Please design the front rail for the base frame of a solvent wet bench. Each bench has two, one above the other, and one design must serve both: 80 a year.

Lengths are from the rail's middle. Side plates stand 1,393 mm apart. The rails' centrelines are 55 and 384 mm above the floor, joined by 38 mm square posts at ±677.5 mm. Cross rails meet the lower one from behind at 0 and ±600 mm. M16 foot stems screw through 60 × 38 × 16 mm threaded plates, welded under the lower rail flush with its ends, and rise up to 26 mm into it at ±666.5 mm. One foot may take 1.8 kN.

A door track, 940 × 38 mm, lies on each rail's face towards the other. Its M5 screws sit at ±140 and ±420 mm, 9 mm behind the centreline. A pipe stay hangs on the upper rail's rear face from two M5 screws at ±12 mm, at mid-height. Solvent may drip on everything here.

Both positions can share one rail because every hole pattern is symmetrical about mid-length: the upper rail is the lower one turned over. Each place leaves a few holes unused, which costs less than a second part. Two of them can't stay open: on the upper rail the 18 mm stem holes face up, and dripping solvent would run in and collect in the tube. So a 24 mm disc of 1.5 mm 304 is welded tight over each, before that rail goes into the frame. It laps the hole by 3 mm all round, and leaves 2 mm of the tube's 28 mm flat on either side for the weld. The lower rail needs the same holes open for its feet, so the discs are separate pieces, two for each bench, and the program draws the rail without them.

It is 38 × 38 × 3 mm 304 tube, sawn to 1,393 mm to fill the space between the side plates. The 38 mm width matches the posts and the tracks. A post stands 11 mm from its foot's axis, so 1.8 kN gives 20 N·m. At the stem hole about 2,800 mm³ of section modulus is left, which means 7 MPa.

The stem holes are 18 mm, 1 mm clear all round an M16 stem. They go through one wall only, so the opposite wall stays whole under the post. The 7 mm holes take M5 blind rivet nuts, since no spanner reaches inside a closed tube. The track's row is set 9 mm back to match its screws. The rail is passivated after the frame is welded.

The part in CadQuery (millimetres):

```python
"""Front rail."""

import cadquery as cq

WIDTH = 1397
PLATE = 2
INNER = WIDTH - 2 * PLATE
RIVET_HOLE = 7
TUBE = 38
TUBE_WALL = 3
TUBE_R = 5
STEM_HOLE = 18
FOOT_PLATE = (60, TUBE, 16)
FOOT_X = (INNER - FOOT_PLATE[0]) / 2
TRACK_HOLES = [(x, 9) for x in (-420, -140, 140, 420)]
STAY_XS = (-12, 12)


def frame_tube(length):
    """Square tube along x."""
    bore = TUBE - 2 * TUBE_WALL
    inside = cq.Workplane("XY").box(length, bore, bore).edges("|X").fillet(TUBE_R - TUBE_WALL)
    return cq.Workplane("XY").box(length, TUBE, TUBE).edges("|X").fillet(TUBE_R).cut(inside)


# Each drilling goes through one wall
# On the upper rail the stem holes face up, and a 24 x 1.5 mm disc is welded over each
stem_holes = (
    cq.Workplane("XY")
    .pushPoints([(-FOOT_X, 0), (FOOT_X, 0)])
    .circle(STEM_HOLE / 2)
    .extrude(-TUBE / 2)
)
track_holes = (
    cq.Workplane("XY")
    .pushPoints(TRACK_HOLES)
    .circle(RIVET_HOLE / 2)
    .extrude(TUBE / 2)
)
front_stay_holes = (
    cq.Workplane("XZ")
    .pushPoints([(x, 0) for x in STAY_XS])
    .circle(RIVET_HOLE / 2)
    .extrude(-TUBE / 2)
)

result = frame_tube(INNER).cut(stem_holes).cut(track_holes).cut(front_stay_holes)
```
